Water jets and cleaning agents reach the joint between a drum motor's terminal box and its cover every day, in halls of up to 40 °C, and this part must keep them out to IP66. The box's flat rim runs from 80 to 100 mm in diameter; the cover, also 100 mm across, stops metal to metal with its flange 1.0 mm above that rim, and its 78.6 mm spigot passes through the joint. Four M5 bolts cross the gap, evenly spaced on an 89 mm circle, nothing may reach more than 59 mm from the box's axis, no oil gets to this joint, and 600 are needed a year.

The gap is fixed at 1.0 mm by the metal stop, so the sheet's thickness alone sets the squeeze. I take 1.2 mm silicone: 0.2 / 1.2 = 17%. A 1.0 mm sheet would not be squeezed at all, and a 1.5 mm one by a third. Silicone is soft enough to follow both turned faces, and with no oil here it need not be an oil-resistant rubber.

The outline is flat, so a steel-rule die cuts it in one stroke. The 79 mm bore slips over the spigot with 0.2 mm all round, which centres the gasket.

Water that creeps down a bolt must still cross the web between bolt hole and bore. With 5.5 mm holes that web is 2.25 mm wide, 1.75 mm of it squeezed, and the outer one 3.25 mm. Both are wider than the sheet is thick, so they cut cleanly.

At 101 mm across it stands 0.5 mm proud of the metal and leaves no open groove.

The model, in CadQuery:

```python
"""Box gasket."""

import cadquery as cq

M5_CLEAR = 5.5
BOX_D = 100
BOX_MOUTH = 79
COVER_BOLTS = 4
COVER_CIRCLE = 89
BOX_GASKET_T = 1.2


def make_ring(bore, outside, width):
    return cq.Workplane("XY").circle(outside / 2).circle(bore / 2).extrude(width)


result = (
    make_ring(BOX_MOUTH, BOX_D + 1, BOX_GASKET_T)
    .cut(
        cq.Workplane("XY")
        .polarArray(COVER_CIRCLE / 2, 45, 360, COVER_BOLTS)
        .circle(M5_CLEAR / 2)
        .extrude(BOX_GASKET_T)
    )
)
```
